- Stands over the middle of a diffusion pump's boiler and gathers vapour for the top jet only. That jet has 16% of the total throat area, so it should get about a sixth of the vapour.
- Datum: the boiler floor. A vertical tube, 40 outside, ends 33 above it and takes the vapour up.
- Heat comes through the floor from a ring, 50 inside and 140 outside.
- Oil stands 17 deep. It must reach the centre last, after its light fractions have boiled off, and must seal the bell against vapour from outside.
- Bell and tube are lowered together through an 80 mm opening.
- The bell must not carry the stack's weight.
- About 220 °C; 400 a year.

The bell's width decides how much vapour it gathers. Its inside radius is 33.2, so it reaches 8 mm over the heated ring and covers 15 of the ring's 134 cm², or 11%. Heat also spreads inward through the floor, which should bring the share to 15 to 18%; that has to be tested. Its outside, 69.5, passes the 80 mm opening.

Four 5 mm holes sit 4 above the rim. Oil 17 deep covers them, so oil passes in and vapour does not.

The straight side turns into a sloping shoulder and a flat top with a 40.2 hole, where the tube is welded with the rim set 0.5 clear of the floor, so the bell carries no weight. The bell is about 37 high, which puts its top just above the tube's lower end.

The shape widens steadily from top to rim, so it can be spun over a solid mandrel, in 1.5 mm aluminium 3003-H14.

The part in CadQuery (millimetres):

```python
"""Centre bell. z = 0 is its rim, which hangs 0.5 above the boiler floor."""

import math

import cadquery as cq

WELD_PLAY = 0.2
JET_T = 1.5
JET_BEND = 4
OIL_HOLE, OIL_HOLE_H, OIL_HOLES = 5, 4, 4
CENTRE_D = 40
BELL_R = 34
BELL_SIDE = 24
BELL_TOP_R = 26
BELL_H = 36


def bell_body(offset):
    """A solid bell whose skin lies at an offset from the middle of the wall."""
    slope = math.atan2(BELL_H - BELL_SIDE, BELL_R - BELL_TOP_R)
    top_r = BELL_TOP_R + offset * math.tan(slope / 2)
    side_h = BELL_SIDE + offset * math.tan((math.pi / 2 - slope) / 2)
    return (
        cq.Workplane("XZ")
        .polyline([
            (0, 0),
            (BELL_R + offset, 0),
            (BELL_R + offset, side_h),
            (top_r, BELL_H + offset),
            (0, BELL_H + offset),
        ])
        .close()
        .revolve(360, (0, 0, 0), (0, 1, 0))
        .edges("%CIRCLE and (not <Z)")
        .fillet(JET_BEND + offset)
    )


bell = (
    bell_body(JET_T / 2)
    .cut(bell_body(-JET_T / 2))
    .cut(cq.Workplane("XY").circle((CENTRE_D + WELD_PLAY) / 2).extrude(2 * BELL_H))
)

# Drills through the round wall
drill = cq.Workplane("YZ", origin=(0, 0, OIL_HOLE_H)).circle(OIL_HOLE / 2).extrude(2 * BELL_R)
for i in range(OIL_HOLES):
    bell = bell.cut(drill.rotate((0, 0, 0), (0, 0, 1), i * 360 / OIL_HOLES))

result = bell
```
